To release a server power supply, a technician presses this pad sideways with a thumb, at up to 25 N, toward the mains inlet next to it. It sits for good on the end of a steel latch spring: a tang 1 mm thick, 14.5 high and 16 long, with two 3 mm holes 10.7 mm from its root and 3.6 above and below its middle. On the inlet's side the flank of the thickest mains plug passes 2.6 mm from the tang's middle plane, and a plugged-in cord should leave the pad almost no travel; on the thumb's side the case's outer face is 6.9 mm away. Material near the inlet must be flame retardant, and 200,000 are needed a year.

Moulding the pad straight over the tang saves a fastening step, and the plastic that fills the two holes keeps it from pulling off. PC-ABS V0 gives the flame rating. The mould parts on the tang's middle plane.

The pad is 4.3 mm thick at its root, 18.4 high and 18 long. That puts 1.65 mm of plastic on each face of the steel at the root, a little less at the tip, and 2 mm beyond the tang's end.

Its inner face lies 2.15 mm from the middle plane, 0.45 mm short of the thickest plug. A small lug at the root reaches 2.5 mm and cuts that slack to 0.1 mm, so the pad can hardly move while that plug is in. The lug's front is ramped, to lead the plug past.

Eight ribs along the outer face give the thumb grip and stand about 0.4 mm proud at the root, falling to 0.3 mm at their front ends. The tip's edges are rounded by 1 mm.

The part in FreeCAD (millimetres):

```python
"""Thumb pad."""

import math

import FreeCAD as App
import Part
from FreeCAD import Vector

LEAF_T = 1
PAD = (4, 18, 18.4)
PAD_TAPER = 0.55
LUG, LUG_RAMP = (0.5, 5, 4), 2.5  # reach past PAD[0] / 2 (0.35 proud of the real face), high, long
TANG, TANG_HOLE = (16, 14.5), 3  # length and height inside the pad, holes that key it


def make_tang():
    """The end of the leaf that the pad is moulded on; y = 0 is the pad's root."""
    tang = Part.makeBox(LEAF_T, *TANG, Vector(-LEAF_T / 2, -TANG[0], -TANG[1] / 2))
    corners = [
        e for e in tang.Edges
        if abs(e.CenterOfMass.x) < 1e-3 and abs(e.CenterOfMass.y + TANG[0]) < 1e-3
    ]
    tang = tang.makeFillet(1, corners)
    for k in (-1, 1):
        start = Vector(-LEAF_T / 2 - 1, -TANG[0] * 2 / 3, k * TANG[1] / 4)
        tang = tang.cut(Part.makeCylinder(TANG_HOLE / 2, LEAF_T + 2, start, Vector(1, 0, 0)))
    return tang


def make_outline(y):
    """The pad's rounded section at y, drawn in by the taper."""
    inset = -y * math.tan(math.radians(PAD_TAPER))
    x, z, r = (PAD[0] + 0.3) / 2 - inset, PAD[2] / 2 - inset, 1.4 - inset
    m = r * (1 - math.sqrt(0.5))  # from the sharp corner to the middle of its arc
    edges = [
        Part.LineSegment(Vector(-x + r, y, -z), Vector(x - r, y, -z)),
        Part.Arc(Vector(x - r, y, -z), Vector(x - m, y, -z + m), Vector(x, y, -z + r)),
        Part.LineSegment(Vector(x, y, -z + r), Vector(x, y, z - r)),
        Part.Arc(Vector(x, y, z - r), Vector(x - m, y, z - m), Vector(x - r, y, z)),
        Part.LineSegment(Vector(x - r, y, z), Vector(-x + r, y, z)),
        Part.Arc(Vector(-x + r, y, z), Vector(-x + m, y, z - m), Vector(-x, y, z - r)),
        Part.LineSegment(Vector(-x, y, z - r), Vector(-x, y, -z + r)),
        Part.Arc(Vector(-x, y, -z + r), Vector(-x + m, y, -z + m), Vector(-x + r, y, -z)),
    ]
    return Part.Wire([e.toShape() for e in edges])


pad = Part.makeLoft([make_outline(0), make_outline(-PAD[1])], True, True)
tip_edges = [e for e in pad.Edges if all(v.Y < -PAD[1] + 1e-3 for v in e.Vertexes)]
pad = pad.makeFillet(1, tip_edges)

# lug on the inner face, ramped toward the plug
face, (proud, high, long) = -PAD[0] / 2, LUG
lug_points = [
    Vector(x, y, -high / 2)
    for x, y in [
        (face + 0.3, 0),
        (face - proud, 0),
        (face - proud, LUG_RAMP - long),
        (face, -long),
        (face + 0.3, -long),
    ]
]
lug = Part.Face(Part.makePolygon(lug_points + lug_points[:1])).extrude(Vector(0, 0, high))

# ribs under the thumb
rib_length = PAD[1] - 3
rib_tip = 0.55 - rib_length * math.tan(math.radians(1))
ribs = [
    Part.makeCone(0.55, rib_tip, rib_length, Vector(PAD[0] / 2, 0, (i - 3.5) * 1.8), Vector(0, -1, 0))
    for i in range(8)
]

result = pad.multiFuse([lug] + ribs).cut(make_tang()).removeSplitter()
Part.show(result)
```
